This part carries the friction disc of a motor's holding brake and passes its torque to the shaft, up to 4.9 Nm, reversing.

Take the shaft's shoulder as zero and measure rearward. The shaft is 12 mm across before it and 10 mm after it, with a 3 × 3 × 8 key centred at 6 mm that stands 1.2 mm proud, and a retaining ring groove that starts at 12 mm. The disc has a 16 mm square hole with 1 mm corner radii. Its web lies from 4.7 to 7.1 mm and must float freely by 0.1 mm as the brake opens and closes. Steel plates with 22 mm bores surround the shaft up to 4.4 mm and again from 7.4 mm.

Disc and hub together may have at most 1 degree of free rotation. The disc is fitted after the hub, by hand, from behind. Lining dust is present. 3000 a year.

Free rotation is what matters here, so the flats are milled to size after turning: 15.92 mm in a 16 mm hole. The corners are trimmed to 21 mm, which puts contact 6.85 mm from the middle of each flat, and 0.08 / 6.85 is 0.67 degrees in all. The same 21 mm leaves 0.5 mm inside the plates' bores.

C45 bears the key. At 4.9 Nm the key pushes with 980 N on about 6 mm² of hub, or 163 MPa. The broached keyway points at a corner of the square, where 4.1 mm of steel lies over its middle under the disc, and at least 2.4 mm between its corners and the flats; at a flat there would be only 1.6.

The first 3.5 mm stay round as a collar, clear of the disc's web. At the rear a 45 degree taper runs down inside the flats, so the disc centres itself, and drops on when it is turned to the square. The length is 12 mm, from shoulder to retaining ring.

The part in FreeCAD (millimetres):

```python
"""Brake hub. z = 0 lies on the shaft's shoulder and z points forward, so distances measured rearward are negative here."""

import FreeCAD as App
import Part
from FreeCAD import Vector

LEAD_IN = 0.4
HUB_BORE = 10
HUB_KEY = dict(w=3, length=8, shaft=1.8, hub=1.4)
HUB_AF = 16
HUB_D = 21
HUB_L = 12
HUB_COLLAR = 3.5
HUB_TAPER = 3
HUB_PLAY = 0.08


def profile(*points):
    """A half section (radius, z) to revolve about z."""
    corners = [Vector(r, 0, z) for r, z in points]
    return Part.Face(Part.makePolygon(corners + corners[:1]))


def hub_square():
    side = HUB_AF - HUB_PLAY
    square = Part.makeBox(side, side, HUB_L, Vector(-side / 2, -side / 2, -HUB_COLLAR - HUB_L))
    return square.rotated(Vector(0, 0, 0), Vector(0, 0, 1), 45)


outer, bore = HUB_D / 2, HUB_BORE / 2
hub = profile((bore + LEAD_IN, 0), (outer, 0), (outer, HUB_TAPER - HUB_L), (outer - HUB_TAPER, -HUB_L), (bore, -HUB_L), (bore, -LEAD_IN)).revolve(Vector(0, 0, 0), Vector(0, 0, 1), 360)  # the taper ends inside the flats, and leads the disc on
around = Part.makeCylinder(HUB_D, HUB_L, Vector(0, 0, -HUB_COLLAR - HUB_L)).cut(hub_square())
hub = hub.cut(around)
keyway = Part.makeBox(HUB_KEY["w"], bore + HUB_KEY["hub"], HUB_L, Vector(-HUB_KEY["w"] / 2, 0, -HUB_L))
hub = hub.cut(keyway).removeSplitter()

result = hub
Part.show(result)
```
